- Bracket and rain roof for an infrared distance sensor outside a camera dome; ten a year.
- Datum: the centre of a post's flat top, 17.5 by 11.1 mm, with an M4 thread there. A 2 mm pin stands 3 mm high, 6.5 mm along the post's long axis.
- The beam must be settable at 15.5 degrees to either side of that axis, and come back exactly.
- Looking along the beam, the sensor stands upright, 24 mm left of the datum and 11 mm below it. Its two M3 ear holes are 37 mm apart, one above the other, and the ears' backs lie 3 mm behind the datum. Its body reaches 21.6 mm forward from there and is 13 mm wide.
- The dome leaves 18 mm behind the datum, down to 38 mm below it.
- Spray, drips from the tunnel's crown, and knocks: 50 N down on the roof's front edge.

One laser-cut blank of 3.04 mm 5052 makes the back, the roof and the mounting ear; roof and ear are bent forward. The back's rear face lies 17 mm behind the post's centre, just within what the dome allows.

The roof is 20 mm wide and ends 3.4 mm ahead of the sensor's face, so drips miss the lenses. Two 4.2 mm holes in the back take clinched standoffs that bring the sensor forward to its place.

The ear has one hole for the M4 screw and two of 2.1 mm for the pin, 15.5 degrees to each side. Lifting the hood and dropping it on the other hole changes the angle, with nothing to measure.

With 50 N on the roof's edge, the back just under the ear's bend carries 50 × 37.5 mm over 21.6 mm³, about 87 MPa, plus some 12 MPa of sideways bending, as the load hangs 24 mm to the left. In the ear itself, 74 MPa of bending meets some 32 MPa of twist. The sheet yields near 190. A web with a slanted lower edge joins the ear to the sensor's panel.

The part in CadQuery (millimetres):

```python
"""Left hood. The roof lies left of the post, looking along the beam (+x)."""

import math
import cadquery as cq

GAUGE_13 = 2.28
GAUGE_11 = 3.04
BEND_R = {GAUGE_13: 3, GAUGE_11: 4}  # inside radius for each sheet
CLINCH_HOLE = {3: 4.2, 4: 5.4}


def polar(radius, angle):
    return radius * math.cos(math.radians(angle)), radius * math.sin(math.radians(angle))


BEAM_ANGLE, WIDE_BEAM_ANGLE = 14, 45  # the beam's two settings; the post's long axis lies midway, 15.5 degrees from each
INDEX_R = 6.5
INDEX_HOLE = 2.1
EAR_HOLE = 4.1
INDEX_HOLES = [polar(INDEX_R, side * (WIDE_BEAM_ANGLE - BEAM_ANGLE) / 2) for side in (-1, 1)]
HOOD_T, HOOD_W, HOOD_SIDE, HOOD_BACK, HOOD_FRONT, HOOD_TOP, HOOD_DROP = GAUGE_11, 20, 24, -17, 22, 19, 37  # from the post's top
EAR_W, EAR_TIP, EAR_WEB = 14, 10.5, 14
RANGER_Z = -11
RANGER_SPAN = 37


def folded_sheet(side, width, bottom, top, front):
    """A sheet that rises along the back and folds forward, centred on y = side."""
    inner = BEND_R[HOOD_T]
    outer = inner + HOOD_T
    return (
        cq.Workplane("XZ", origin=(0, side, 0))
        .moveTo(HOOD_BACK, bottom)
        .lineTo(HOOD_BACK, top - outer)
        .tangentArcPoint((HOOD_BACK + outer, top), relative=False)
        .lineTo(front, top)
        .lineTo(front, top - HOOD_T)
        .lineTo(HOOD_BACK + outer, top - HOOD_T)
        .tangentArcPoint((HOOD_BACK + HOOD_T, top - outer), relative=False)
        .lineTo(HOOD_BACK + HOOD_T, bottom)
        .close()
        .extrude(width / 2, both=True)
    )


RANGER_HOLES = (RANGER_Z - RANGER_SPAN / 2, RANGER_Z + RANGER_SPAN / 2)

roof = folded_sheet(HOOD_SIDE, HOOD_W, -HOOD_DROP, HOOD_TOP, HOOD_FRONT)
ear = folded_sheet(0, EAR_W, -EAR_WEB, HOOD_T, EAR_TIP)

# the gusset lies in the back's plane; its lower edge rises toward the ear
back_plane = cq.Workplane("YZ", origin=(HOOD_BACK, 0, 0))
near, far, top = -EAR_W / 2, HOOD_SIDE - HOOD_W / 2, -BEND_R[HOOD_T] - HOOD_T
gusset = (
    back_plane
    .polyline([(near, -EAR_WEB), (far, near - far - EAR_WEB), (far, top), (near, top)])
    .close()
    .extrude(HOOD_T)
)

ear_holes = (
    cq.Workplane("XY")
    .pushPoints([(0, 0)])
    .circle(EAR_HOLE / 2)
    .pushPoints(INDEX_HOLES)
    .circle(INDEX_HOLE / 2)
    .extrude(HOOD_T)
)
clinch_holes = (
    cq.Workplane("YZ", origin=(HOOD_BACK, 0, 0))
    .pushPoints([(HOOD_SIDE, z) for z in RANGER_HOLES])
    .circle(CLINCH_HOLE[3] / 2)
    .extrude(HOOD_T)
)

result = roof.union(gusset).union(ear).cut(ear_holes).cut(clinch_holes)
```
